We measure how far a knee's spring gives by tying a small encoder shaft to the shin's head. I need the tie.

Take the head's end face as zero height, and the knee axis as centre. The shaft's end is at the centre, 3.7 mm up, with an M2 thread. The head has an M1.6 thread at radius 34.6. Between them lies the lever's hub, 54 mm across and 3.0 mm high, which turns by −10 to 15° under you. Beyond it a cover leaves a pocket 8.4 mm wide, out to radius 36.3, with its roof 2.5 mm up; the foot and its screw head must fit there. The only load is the friction of two small ball bearings, but any slack round the axis reads as false torque. Dry. 200 pieces a year.

What matters is stiffness round the axis in very little height. A flat strip on edge to that motion does it: stainless 304, 0.8 mm thick and 6 mm wide, laser cut and bent twice.

The strip runs 0.7 mm above the hub, then steps down at 60° just outside it, from radius 27.3, onto the head. The foot is 0.8 mm thick, and with the M1.6 head on it stays 0.1 mm under the pocket's roof.

At the centre it has a 2.2 mm hole. At the foot there is a 1.8 mm slot, open at the end. The slot's sides guide the foot round the axis; the screw then clamps it. The length between the screws, which bending never hits exactly, may come out short, or up to 0.5 mm long. Were the slot's round end centred on the M1.6 screw, the play at both screws would spare only 0.2 mm, so it lies 0.3 mm further in, 34.3 mm from the centre. The strip ends at 35.8 mm, and even the longest arm stays 0.1 mm short of the pocket's end. A slot of 16 × 2.4 mm lies along the strip's middle.

The part in CadQuery (millimetres):

```python
"""Sensor arm. Its own x runs outward from the knee axis, and its foot lies on z = 0."""

import math
import cadquery as cq

HEAD_FACE = 31.5
ARM_HOLE_R = 34.6
ARM_W = 6
ARM_T = 0.8
ARM_Y = 35.2
ARM_KNEE = 27.3
ARM_BEND = 60
ARM_BEND_R = 1
ARM_END = 35.8
ARM_SPARE = 0.3  # the slot's round end lies so much further in than the screw, for an arm that is bent too long
CLEAR = {1.6: 1.8, 2: 2.4, 2.5: 2.9, 3: 3.4, 4: 4.5, 5: 5.5}  # ISO 273 medium

ARM_DROP = ARM_Y - HEAD_FACE
ARM_FOOT = ARM_KNEE + ARM_DROP / math.tan(math.radians(ARM_BEND))
ARM_HOLE_D, ARM_SLOT = 2.2, (13.5, 16, 2.4)  # slot: middle, length, width


def bend(x, z):
    """The edge across the arm at a bend."""
    return cq.selectors.NearestToPointSelector((x, 0, z))


slip = ARM_T * math.tan(math.radians(ARM_BEND / 2))
arm = (
    cq.Workplane("XZ")
    .polyline([
        (-ARM_W / 2, ARM_DROP), (ARM_KNEE, ARM_DROP), (ARM_FOOT, 0), (ARM_END, 0),
        (ARM_END, ARM_T), (ARM_FOOT + slip, ARM_T), (ARM_KNEE + slip, ARM_DROP + ARM_T), (-ARM_W / 2, ARM_DROP + ARM_T),
    ])
    .close()
    .extrude(ARM_W / 2, both=True)
    .edges("|Z").fillet(1.9)
    .edges(bend(ARM_KNEE, ARM_DROP)).fillet(ARM_BEND_R)
    .edges(bend(ARM_FOOT + slip, ARM_T)).fillet(ARM_BEND_R)
    .edges(bend(ARM_FOOT, 0)).fillet(ARM_BEND_R + ARM_T)
    .edges(bend(ARM_KNEE + slip, ARM_DROP + ARM_T)).fillet(ARM_BEND_R + ARM_T)
)

openings = (
    cq.Workplane("XY")
    .circle(ARM_HOLE_D / 2)
    .pushPoints([(ARM_SLOT[0], 0)])
    .slot2D(*ARM_SLOT[1:])
    .pushPoints([(ARM_HOLE_R - ARM_SPARE + 2, 0)])
    .slot2D(4 + CLEAR[1.6], CLEAR[1.6])
    .extrude(10, both=True)
)

result = arm.cut(openings)
```
